This part closes the idle end of a slide: the body behind it is 135 mm wide and 49.5 high, with 4.5 mm corner radii and M4 threads at x ±63, height 45, and x ±44.5, height 6, and above it lies an arched cover, 107 mm wide, with its crown at height 76 and a top radius of 260 mm. Inside, a bearing support leans on it, and when the table hits its two bumpers, at x ±18, the push is 4.3 kN at height 58, or 7 kN if the motor keeps driving. A moving work plate passes overhead at height 82, and 300 caps are wanted each year.

The outline follows body and cover, so the cap closes both and stays 6 mm under the work plate. The two inner corners have a radius of 5 mm, so that an end mill can cut them.

The push decides the thickness. It acts above the upper screws, so the cap pivots on its lower edge. At 7 kN the upper pair carries 7 × 58/45 = 9 kN, or 4.5 kN each. That bends the cap between screw and bumper: 4,500 × 45 / (76 × 10²/6) = 160 MPa at 10 mm thickness. 6061-T6 yields at about 270 MPa, so the plate holds.

The M4 screws are the weaker link. In a coasting stop they see 2.8 kN each, which they stand. A driven crash can stretch stainless ones, and they should then be replaced. Their heads sit in counterbores 4.2 mm deep. The cap is milled from plate and anodised.

The model, in CadQuery:

```python
"""End cap."""

import math

import cadquery as cq

CLEAR = {2.5: 2.9, 3: 3.4, 4: 4.5, 5: 5.5, 6: 6.6}
SINK = {2.5: 5, 3: 6, 4: 7.5, 5: 9.5, 6: 11}
EDGE = 0.4


def mirrored(points):
    """The points on the left, then on the right."""
    return [(side * x, v) for side in (-1, 1) for x, v in points]


BODY_W, WALL_H, WALL_R = 135, 49.5, 4.5
COVER_W, CROWN, CROWN_R = 107, 76, 260
CAP_T, CAP_R, CAP_COVE = 10, 3, 5
CAP_SCREWS = mirrored([(BODY_W / 2 - WALL_R, WALL_H - WALL_R), (44.5, 6)])
CAP_SINK = 4.2


def arch(corner):
    """The part of the cap behind the cover, with its crowned top."""
    half = COVER_W / 2
    shoulder = CROWN - CROWN_R + math.sqrt(CROWN_R**2 - half**2)
    return (
        cq.Workplane("XZ")
        .moveTo(-half, 0)
        .lineTo(-half, shoulder)
        .threePointArc((0, CROWN), (half, shoulder))
        .lineTo(half, 0)
        .close()
        .extrude(-CAP_T)
        .edges("|Y")
        .edges(">Z")
        .fillet(corner)
    )


coves = cq.selectors.BoxSelector(
    (-COVER_W / 2 - 1, -1, WALL_H - 1),
    (COVER_W / 2 + 1, CAP_T + 1, WALL_H + 1),
)

cap = (
    cq.Workplane("XY")
    .box(BODY_W, CAP_T, WALL_H, centered=(True, False, False))
    .edges("|Y")
    .edges(">Z")
    .fillet(WALL_R)
    .union(arch(CAP_R))
    .edges("|Y")
    .edges(coves)
    .fillet(CAP_COVE)
    .faces("<Y")
    .edges()
    .chamfer(EDGE)
    .copyWorkplane(cq.Workplane("XZ"))
    .pushPoints(CAP_SCREWS)
    .cboreHole(CLEAR[4], SINK[4], CAP_SINK)
)

result = cap
```
